At the end of a clamp's screw, this foot meets the work. It must stand still while the screw turns, and lie flat on work that is not quite square. The datum is the centre of the screw's ball.

- The ball is 12 mm in diameter on an 8 mm neck. A thread of 16 mm diameter begins 6 mm above the datum.
- When screwed fully up, the pad must stop against a 26 mm boss, which has a recess 17 mm wide and 5 mm deep in its underside, and an M16 thread above that.
- Tilt of at least 5° all round.
- Thrust is 3500 N, and the pad must not fall off when lifted.
- It is fitted with the screw already in the clamp.
- Spatter; touches bare steel.
- Needed: 2400 a year.

The pad goes on over the ball and must then be closed round it. That calls for a ductile steel, so it is turned from S355 with a thin straight lip, and the lip is crimped in.

The socket is 12.2 mm wide, with a 118° floor left by a drill, on which the ball bears. The lip is 1.4 mm thick. Crimped 1.3 mm inward, it leaves a 9.6 mm opening: too small for the ball, but wide enough for the neck to tilt 9°. It ends 4.5 mm above the ball's centre, clear of the thread.

The base is 34 mm across, so 3500 N presses on the work with 3.9 N/mm². From a 3 mm rim it rises as a cone to a 20 mm shoulder, which stops against the boss while the 15 mm lip enters its recess. About 4 mm of steel remains under the socket. It is zinc plated before crimping.

CAD program (CadQuery, mm):

```python
"""Clamp pad. The origin is the middle of its underside; the brief's datum, the ball's centre, lies TIP_Z above it."""

from math import radians, sin, tan
import cadquery as cq

TIP_BALL = 12
TIP_Z = 11
PAD_D, PAD_RIM, PAD_HUB, PAD_CONE = 34, 3, 20, 10
PAD_NECK, PAD_SOCKET, PAD_BEND, PAD_H, PAD_CRIMP = 15, 12.2, 12.5, 15.5, 1.3
PAD_SEAT = 118
PAD_FLOOR = TIP_Z - TIP_BALL / 2 / sin(radians(PAD_SEAT / 2))


def turned(points):
    """A solid of revolution about z from (radius, height) points."""
    return cq.Workplane("XZ").polyline(points).close().revolve(360, (0, 0), (0, 1))


crimp = PAD_CRIMP

neck, socket = PAD_NECK / 2, PAD_SOCKET / 2

result = turned([(0, 0), (PAD_D / 2, 0), (PAD_D / 2, PAD_RIM), (PAD_HUB / 2, PAD_CONE), (neck, PAD_CONE),
                 (neck, PAD_BEND), (neck - crimp, PAD_H), (socket - crimp, PAD_H), (socket, PAD_BEND),
                 (socket, PAD_FLOOR + socket / tan(radians(PAD_SEAT / 2))), (0, PAD_FLOOR)])
```
